- Takes the torque of a plain motor shaft and passes it to a small sun gear. z = 0 is the end that faces the motor.
- Motor shaft: 28 mm, entering up to 39 mm; or 19 mm in a slit sleeve of 27.98 mm.
- Clamp collar: bore 31, from z = 0 to 18, squeezes the shaft end onto the motor shaft. A 2 mm radial pin in it, at z = 6, must hold the loose collar in place.
- Ball bearing: bore 40, z = 21.5 to 33.5, with a 1.75 mm circlip on the motor side.
- Lip seal: on 45 mm, z = 35.7 to 42.7.
- Beyond z = 44.7 the shaft turns inside a 22 mm hole.
- Sun gear: 9.525 mm shank, 15 long, then an 8.58 mm hard knurl ending 22.5 mm deep; its shoulder sits at z = 64.5.
- 13 N m rated, 36 peak; 6,000 rpm peak; 5,000 a year.

Everything here is round and coaxial, so I turn it from tempered 42CrMo4 bar and grind the fits.

The socket is bored 28 mm and 41 mm deep. Under the collar its wall is only 1.5 mm and is cut by two slits, 2.2 mm wide and 18.5 mm long, so the screw's force goes into the motor shaft and not into bending the socket. The slits stop just short of the circlip groove. A closed 2.4 mm hole at z = 6 takes the collar's pin; an open slot would let the collar slide off.

The bearing rests against the step up to the 45 mm seal land, which is induction-hardened because the lip runs there at 14 m/s. A 20 mm neck then clears the 22 mm hole by 1 mm. Its bore is stepped: 9.5 mm grips and centres the sun's shank, and 8.5 mm beyond is for the knurl to bite into.

CAD program (build123d, mm):

```python
"""Input shaft."""

from functools import cache
from build123d import *

INPUT_BEARING = (40, 62, 12)
INPUT_SEAL = (45, 62, 7)
SHAFT_CLIP = (37.5, 1.85, 1.75, 4.4, 6)  # DIN 471 40: groove diameter, groove width, thickness, back, lug
PRESS = 0.02
SLIP = 0.03
EDGE = 0.3
LEAD_IN = 0.5
CORNER_R = 0.5
INPUT_BEARING_Z = 42.5
SOCKET_Z, SOCKET_D, SOCKET_BORE, SOCKET_L = 21, 31, 28, 41  # takes a 28 motor shaft
SLIT_W, SLIT_L = 2.2, 18.5
CLAMP_H = 18
CLAMP_PIN_Z = 6
KEEPER_D = 2.4
SHAFT_NECK_D, SHAFT_NECK_Z, SHAFT_H = 20, 43.5, 64.5
SHAFT_SEAT_D, SHAFT_SEAT_Z = INPUT_BEARING[0] + PRESS / 2, INPUT_BEARING_Z - SOCKET_Z
SHAFT_LAND_Z = SHAFT_SEAT_Z + INPUT_BEARING[2]
SUN_SEAT_D = 9.5
SUN_SEAT_L = 16
KNURL_HOLE_D = 8.5
UP = (Align.CENTER, Align.CENTER, Align.MIN)
DOWN = (Align.CENTER, Align.CENTER, Align.MAX)
SHAFT_OUTSIDE = [
    (SOCKET_D - SLIP, 0, "C", LEAD_IN), (SOCKET_D - SLIP, CLAMP_H, "R", CORNER_R), (SHAFT_SEAT_D, CLAMP_H, "C", LEAD_IN), (SHAFT_SEAT_D, SHAFT_LAND_Z, "R", CORNER_R),
    (INPUT_SEAL[0], SHAFT_LAND_Z, "C", EDGE), (INPUT_SEAL[0], SHAFT_NECK_Z, "C", 1), (SHAFT_NECK_D, SHAFT_NECK_Z, "R", 1.5), (SHAFT_NECK_D, SHAFT_H, "C", LEAD_IN)]
SHAFT_INSIDE = [
    (SOCKET_BORE, 0, "C", LEAD_IN), (SOCKET_BORE, SOCKET_L, "R", CORNER_R), (KNURL_HOLE_D, SOCKET_L), (KNURL_HOLE_D, SHAFT_H - SUN_SEAT_L),
    (SUN_SEAT_D, SHAFT_H - SUN_SEAT_L), (SUN_SEAT_D, SHAFT_H, "C", EDGE)]


def half_section(corners):
    """The closed outline of a turned body, right of its axis."""
    with BuildSketch(Plane.XZ) as section:
        points = [(c[0] / 2, c[1]) for c in corners]
        clockwise = sum(a[0] * b[1] - b[0] * a[1] for a, b in zip(points, points[1:] + points[:1])) < 0
        Polygon(*(points[::-1] if clockwise else points), align=None)
        for d, z, kind, size in (c for c in corners if len(c) == 4):
            corner = section.vertices().sort_by_distance((d / 2, z, 0))[0]
            chamfer(corner, size) if kind == "C" else fillet(corner, size)
    return section.sketch


@cache
def make_input_shaft():
    with BuildPart() as shaft:
        revolve(half_section(SHAFT_OUTSIDE + SHAFT_INSIDE[::-1]), Axis.Z)
        with BuildSketch(Plane.XY.offset(SHAFT_SEAT_Z)):
            Circle(INPUT_SEAL[0] / 2)
            Circle(SHAFT_CLIP[0] / 2, mode=Mode.SUBTRACT)
        extrude(amount=-SHAFT_CLIP[1], mode=Mode.SUBTRACT)
        Box(INPUT_SEAL[0], SLIT_W, SLIT_L, align=UP, mode=Mode.SUBTRACT)
        with Locations(Plane.XZ * Pos(0, CLAMP_PIN_Z)):
            Cylinder(KEEPER_D / 2, SOCKET_D, align=DOWN, mode=Mode.SUBTRACT)
    return shaft.part


result = make_input_shaft()
```
